Six times on each machine, an M12 countersunk screw (head 26.9 mm across, 90°) holds a round steel member endwise against a plate. We need the part between screw and plate, 1,800 a year.

At four places the member is a 30 mm shaft in a 30.4 mm hole. Its end lies 1 mm below the plate's outer face, and the part must bridge the hole and pull the plate inward. At the other two the plate has only a 13 mm hole.

The screw is 30 mm long at the shafts, and needs at least 15 mm of thread in them. Plates and users load the shaft, not this part; its load is the screw's tightening. It sits at head and shoulder height beside people who are moving, so nothing may catch skin, hair or clothing. Expect sweat and cleaning agents.

I turn this from 6061-T6 aluminium bar, part it off and anodise it, so there is no paint for the screw head to crack.

At 54 mm across, it rests on a ring almost 12 mm wide round the 30.4 mm hole. The screw's cone is 26.9 mm across at the top, nearly as wide as the hole, so the pull passes down to the plate over a short path and the cap hardly bends.

The height is 10.6 mm. The countersink takes about 7 mm of it, which leaves 3.6 mm of straight 13 mm hole below. A 30 mm screw then reaches 18.4 mm into the shaft, past the 15 mm asked for.

The edge is 2.5 mm high, and from there an arc of 27 mm radius rises to a 30 mm flat round the sunken head. Clothing slides over it.

The part in FreeCAD (millimetres):

```python
"""Domed cap."""

import math

import FreeCAD as App
import Part
from FreeCAD import Vector

DOME_D, DOME_H, DOME_RIM, DOME_TOP = 54, 10.6, 2.5, 30


def countersink(body, m):
    """Seat for an ISO 10642 head, 2.24 d across."""
    seat_r = 2.24 * m / 2
    drill = Part.makeCylinder((m + 1) / 2, DOME_H + 2, Vector(0, 0, -1))
    # 90 degree seat: as deep as its radius
    seat = Part.makeCone(seat_r, 0, seat_r, Vector(0, 0, DOME_H), Vector(0, 0, -1))
    return body.cut(drill).cut(seat)


rim = Vector(DOME_D / 2, 0, DOME_RIM)
top = Vector(DOME_TOP / 2, 0, DOME_H)

# The dome bulges outwards with a radius of DOME_D / 2
chord = top - rim
radius = DOME_D / 2
sagitta = radius - math.sqrt(radius**2 - (chord.Length / 2) ** 2)
outward = Vector(chord.z, 0, -chord.x).normalize()
crest = (rim + top) * 0.5 + outward * sagitta

outline = Part.makePolygon(
    [top, Vector(0, 0, DOME_H), Vector(0, 0, 0), Vector(DOME_D / 2, 0, 0), rim]
)
dome = Part.Arc(rim, crest, top).toShape()
profile = Part.Face(Part.Wire(outline.Edges + [dome]))

cap = profile.revolve(Vector(0, 0, 0), Vector(0, 0, 1), 360)
cap = countersink(cap, 12)

result = cap
Part.show(result)
```
